A brake on the back of an outdoor motor needs a lid that keeps water out to IP67 and comes off with one hand tool. Take the motor's shoulder as datum. A round pad of 81.4 mm diameter stands 5 mm high on it and carries an O-ring, 82.2 mm over its outside, centred at 3 mm. The brake behind it is 78 mm across, has a 1.2 mm chamfer and ends at 34.25 mm, where two M4 threads face rearward, opposite each other on a 67 mm circle. The lid may rest on that end face. It may meet stones and boots. We use 5,000 yearly.

A plain cup with draft is an easy die casting. A380 with a 2.5 mm wall takes knocks better than a thin pressing, and only the mouth and two screw holes need machining.

The cup lands on the brake's end face, and its rim stays 0.75 mm off the shoulder, so the two never fight over which one seats. Sealing is therefore radial: the mouth is bored to 81.5 mm over the pad. A 20 degree cone, 82.4 mm at its start, squeezes the O-ring in without cutting it.

One degree of draft leaves about 0.7 mm round the brake at the closed end, and the inside corner's 1 mm radius fits its chamfer. Outside, the corner is rounded by 3.5 mm. Two 4.5 mm holes in the floor take the M4 screws, which need sealing washers under their heads.

The part in CadQuery (millimetres):

```python
"""Brake cover. z = 0 is its finished rim, 0.75 mm behind the motor's shoulder, and Z points rearward to the closed end.

Names in _Z are places along the whole motor, on which the shoulder lies at 159.
"""

from math import cos, radians, sin, tan
import cadquery as cq

CLEAR = {3: 3.4, 4: 4.5, 5: 5.5, 6: 6.6}
LEAD_IN_ANGLE = 20  # the cone that a radial O-ring enters by, ISO 3601-2
SHIELD_Z = 108
SHELL_L = 51
COVER_BORE = 81.5
PAD_T = 4
STOCK = 0.6  # what the casting leaves for machining
BRAKE_PCD = 67
BRAKE_M = 4
COVER_SCREW_ANGLES = (60, 240)
COUNTER_T = 2.5
KEEPER_T = 4.5
AIR_GAP = 0.25
DISC_T = 5.5
YOKE_L = 17.5
COVER_D = 85
COVER_WALL = 2.5
COVER_DRAFT = 1
COVER_ROUND = 3.5
COVER_GAP = 0.75
COVER_BORE_L = 5.5
COVER_LEAD_IN = 1.2
BRAKE_Z = SHIELD_Z + SHELL_L + PAD_T
DISC_Z = BRAKE_Z + COUNTER_T
KEEPER_Z = DISC_Z + DISC_T
YOKE_Z = KEEPER_Z + KEEPER_T + AIR_GAP
COVER_Z = SHIELD_Z + SHELL_L + COVER_GAP
COVER_L = YOKE_Z + YOKE_L + COVER_WALL - COVER_Z


def polar(r, angle):
    return r * cos(radians(angle)), r * sin(radians(angle))


def circle_of(pcd, angles):
    """Places on a pitch circle."""
    return [polar(pcd / 2, a) for a in angles]


def lean(length, draft):
    """How far a drafted wall leans over this length."""
    return length * tan(radians(draft))


def mouth_of(bore, length):
    """The diameter at which an O-ring's lead-in of this length begins."""
    return bore + 2 * lean(length, LEAD_IN_ANGLE)


def turned(outline):
    """The solid turned from the (diameter, z) points of a closed outline."""
    points = [(d / 2, z) for d, z in outline]
    return cq.Workplane("XZ").polyline(points).close().revolve(360, (0, 0), (0, 1))


def drafted(r, high):
    """A round block on the casting's rim, narrowing towards the closed end."""
    top = r - lean(high, COVER_DRAFT)
    return turned([(0, -STOCK), (2 * r, -STOCK), (2 * top, high - STOCK), (0, high - STOCK)])


def cover_casting():
    """A cup, with stock on its rim."""
    high = COVER_L + STOCK
    mouth = COVER_D + lean(high, COVER_DRAFT)
    outside = drafted(mouth / 2, high).faces(">Z").edges().fillet(COVER_ROUND)
    inside = drafted(mouth / 2 - COVER_WALL, high - COVER_WALL).faces(">Z").edges().fillet(COVER_ROUND - COVER_WALL)
    return outside.cut(inside)


COVER_SEAT = [(mouth_of(COVER_BORE, COVER_LEAD_IN), 0), (COVER_BORE, COVER_LEAD_IN), (COVER_BORE, COVER_BORE_L), (COVER_BORE - 2, COVER_BORE_L + 1)]

cover = cover_casting().cut(
    turned([*COVER_SEAT, (0, COVER_BORE_L + 1), (0, -2), (COVER_D + 4, -2), (COVER_D + 4, 0)])
)
screw_holes = (
    cq.Workplane("XY", origin=(0, 0, COVER_L + 1))
    .pushPoints(circle_of(BRAKE_PCD, COVER_SCREW_ANGLES))
    .circle(CLEAR[BRAKE_M] / 2)
    .extrude(-(COVER_WALL + 2))
)

result = cover.cut(screw_holes)
```
